Four of these posts hang a small brake under a motor plate, and their fits in the two plates centre the brake. Datum: the lower plate's upper face, z = 0, on the post's own axis.

The motor plate's underside is at z = 29. It is 5 mm steel with a reamed 6 mm hole. The lower plate is 3 mm steel with a reamed 5 mm hole, and must come off for service with one M3 screw and washer from below. The upper joint is never undone.

The posts stand 31.3 mm from the motor's axis and share a brake torque of 0.6 N m. A belt and cast posts pass close by: nothing may be wider than 5.4 mm from the axis. Slightly oily air. Each robot has two brakes, so we need eight, 12,000 a year.

At 12,000 a year this is a job for an automatic lathe, so I choose free-cutting steel bar, blackened against rust.

The body is 8 mm across, 1.4 mm inside the free radius, and 29 mm long between shoulders. Both shoulders sit square on the plates and set their distance.

The upper spigot is 6.03 mm across and pressed into the 6 mm hole. It needs no screw, and at 4.5 mm long it stays below the plate's top. The lower one is 4.97 mm, so it slides into its 5 mm hole and centres the plate. It is 2.5 mm long, shorter than the plate is thick, so the washer clamps the plate. An M3 blind thread runs up through it.

Each post carries 0.6 / 0.0313 / 4 = 4.8 N. Over 29 mm that is 139 N mm, or about 6.5 MPa in the upper spigot, the weakest section there. Size is set by the shoulders and the thread, not by strength.

The model, in OpenSCAD:

```openscad
// Brake spacer. z = 0 takes the brake plate.

$fn = 96;

eps = 0.01;

LEAD_IN = 0.5;

// spigots: the upper is pressed in, the lower centres the brake plate
SPACER_D = 8;
SPACER_LENGTH = 29;
SPACER_TOP = [6, 4.5];  // diameter, length
SPACER_FOOT = [5, 2.5];
SPACER_FIT = 0.03;
FOOT_CHAMFER = 0.3;

// M3, tapped, with a floor
THREAD_D = 3;
THREAD_DEPTH = 8;
PITCH = 0.5;

// Threads are plain, at their major diameter.
module blind_thread(d, depth, pitch) {
    translate([0, 0, -eps]) {
        cylinder(d = d, h = depth + eps);
        cylinder(d = d - pitch, h = depth + 2 * pitch + eps);
    }
}

// Half of the section, to revolve about z.
module spacer_outside() {
    foot_r = (SPACER_FOOT[0] - SPACER_FIT) / 2;
    top_r = (SPACER_TOP[0] + SPACER_FIT) / 2;
    bottom = -SPACER_FOOT[1];
    top = SPACER_LENGTH + SPACER_TOP[1];

    polygon([
        [0, bottom],
        [foot_r - FOOT_CHAMFER, bottom],
        [foot_r, bottom + FOOT_CHAMFER],
        [foot_r, 0],
        [SPACER_D / 2, 0],
        [SPACER_D / 2, SPACER_LENGTH],
        [top_r, SPACER_LENGTH],
        [top_r, top - LEAD_IN],
        [top_r - LEAD_IN, top],
        [0, top]
    ]);
}

module spacer() {
    difference() {
        rotate_extrude() spacer_outside();
        translate([0, 0, -SPACER_FOOT[1]])
            blind_thread(THREAD_D, THREAD_DEPTH, PITCH);
    }
}

spacer();
```
